- The cable connector on a servo motor turns 155° each way on top of the housing. This part holds the leads just below it, so that they twist only inside the connector.
- It sits in a plain 28 mm hole, about 16 mm deep, in aluminium.
- Leads, from the hole's centre with x along the motor: four of 3.6 mm at (2, −7.5), (−3.5, −3), (−3.5, 3) and (2, 7.5); one cable of 4.5 mm at (4.5, 0).
- The leads are threaded from above, with this part already in its hole and before their lower ends get plugs.
- Force: the twist of five leads, turned by hand a few times in the motor's life.
- It must stay soft in a hot housing and not cut the insulation.
- 2,000 a year.

A soft disc that is squeezed by its hole can grip five leads at once, with no clamp or screw. I cut it from 5 mm silicone sheet, which stays elastic in the heat and is gentle on insulation.

The disc is 29.5 across for a hole of 28. The holes are cut to the leads' own diameters, 3.6 and 4.5, and pressing the disc in closes them to 3.4 and 4.3 at most. The leads come after that, so the grip is firm from the start, but threading is tight: each lead goes through with a smooth pointed cap on its lower end.

The holes keep the leads' given pattern. At least 2.4 mm of rubber stays between neighbours, and about 5 mm outside them. No slits are needed, because the plugs go on later.

All cuts run straight through, so a steel-rule die makes the part in one stroke.

The model, in FreeCAD:

```python
"""Lead grommet. Grips the leads under the swivel, so that only their length in the elbow twists."""

import FreeCAD as App
import Part
from FreeCAD import Vector

PAD_AT = 27.5
SIGNAL_AT = 32
GROMMET_D = 29.5
GROMMET_T = 5
LEAD_D = 3.6
SIGNAL_D = 4.5
LEAD_WAYS = {"A": (2, -7.5), "B": (-3.5, -3), "C": (-3.5, 3), "PE": (2, 7.5), "encoder": (SIGNAL_AT - PAD_AT, 0)}


def lead_size(name):
    return SIGNAL_D if name == "encoder" else LEAD_D


grommet = Part.makeCylinder(GROMMET_D / 2, GROMMET_T)
for name, (x, y) in LEAD_WAYS.items():
    grommet = grommet.cut(Part.makeCylinder(lead_size(name) / 2, GROMMET_T + 2, Vector(x, y, -1)))

result = grommet
Part.show(result)
```
